Two lit arrowheads in the lid of a laser engraver show people nearby that the laser has power, and each needs a piece that brings the light up from lamps on a board 19 mm below the lid. The lid is 2.5 mm thick, and each opening in it is 4.1 mm wide with round ends; measured from the lid's middle, its centre lines run from (5.5, 0) to (20, 24) and to (20, -24), and the second opening is the same turned by half a turn. The board reaches only to x = 5. Under the first opening lies the machine's arm, an aluminium section, slotted along one side but solid on top, from x = 7 to x = 31, with its top 5.5 mm below the lid. The piece has to end level with the lid's top, keep soot out and stand a fingertip's push of 10 N; 6,000 are needed a year.

Polycarbonate passes the light and doesn't crack under a finger. At 6,000 a year a small mould pays, and one shape serves both openings.

The visible part is 4 mm wide, 0.05 mm clear of the opening at each side, and 2.5 mm high, so it ends level with the lid. Below it a flange, 1 mm wider all round and 1.5 mm thick, stops against the lid's underside. It sets the height, covers the gap against soot and gives about 120 mm² for glue. A push of 10 N from above then loads the joint with less than 0.1 MPa.

From the board below, the piece lights only the second arrowhead properly. The arm shades the first: a lamp at the board's edge reaches it only as far as x = 7.6, and one under the second opening, at a flat slant, to about x = 15, while the arrowhead runs on to x = 22. So the first arrowhead needs lamps of its own, on a thin board glued to the arm's top, and the boards' designer is asked for it before the mould is ordered. It runs from x = 5.5, which is 1.5 mm past the arm's edge and just clear of the board below, to x = 22, and 26 mm to each side of the middle. It is no more than 3 mm high with its lamps, as the flange leaves 4 mm there, and two wires feed it from the board below. One lamp stands under the arrowhead's point, at x = 6.5, and five under each limb, 5.6 mm apart. Light that leaves a lamp at 60° gets 1.7 mm sideways in the 1 mm of air and 2.6 mm in the piece's 4 mm. That makes 4.3 mm, more than half the lamps' spacing, so the light of neighbouring lamps overlaps at the top. The top is moulded matt and scatters it, so no dark gap is left between them; through a clear top each lamp would show as a dot. The piece itself stays the same for both openings. The model doesn't yet have this board or its lamps.

The mould parts at the top of the flange, so each half holds a plain shallow shape. The gate sits at the flange's point, under the lid, where its mark can't be seen. The sides have no draft, so the cavity's walls must be well polished; only its floor, which shapes the top, is matt.

CAD program (FreeCAD, mm):

```python
"""Light guide."""

import FreeCAD as App
import Part
from FreeCAD import Vector

LID_T = 2.5
CHEVRON, CHEVRON_W, GUIDE_FLANGE = [(20, 24), (5.5, 0), (20, -24)], 4, (1, 1.5)


def chevron(width):
    r = width / 2
    top, apex, bottom = [Vector(x, y, 0) for x, y in CHEVRON]
    along = (top - apex).normalize()
    out = Vector(-along.y, along.x, 0)
    along_low = Vector(along.x, -along.y, 0)
    out_low = Vector(out.x, -out.y, 0)
    inner = apex + Vector(r / along.y, 0, 0)  # inside corner of the two arms

    sign = Part.Wire([
        Part.LineSegment(inner, top - out * r).toShape(),
        Part.Arc(top - out * r, top + along * r, top + out * r).toShape(),
        Part.LineSegment(top + out * r, apex + out * r).toShape(),
        Part.Arc(apex + out * r, apex - Vector(r, 0, 0), apex + out_low * r).toShape(),
        Part.LineSegment(apex + out_low * r, bottom + out_low * r).toShape(),
        Part.Arc(bottom + out_low * r, bottom + along_low * r, bottom - out_low * r).toShape(),
        Part.LineSegment(bottom - out_low * r, inner).toShape(),
    ])
    return Part.Face(sign)


guide = chevron(CHEVRON_W).extrude(Vector(0, 0, LID_T))
flange = chevron(CHEVRON_W + 2 * GUIDE_FLANGE[0]).extrude(Vector(0, 0, -GUIDE_FLANGE[1]))

result = guide.fuse(flange).removeSplitter()
Part.show(result)
```
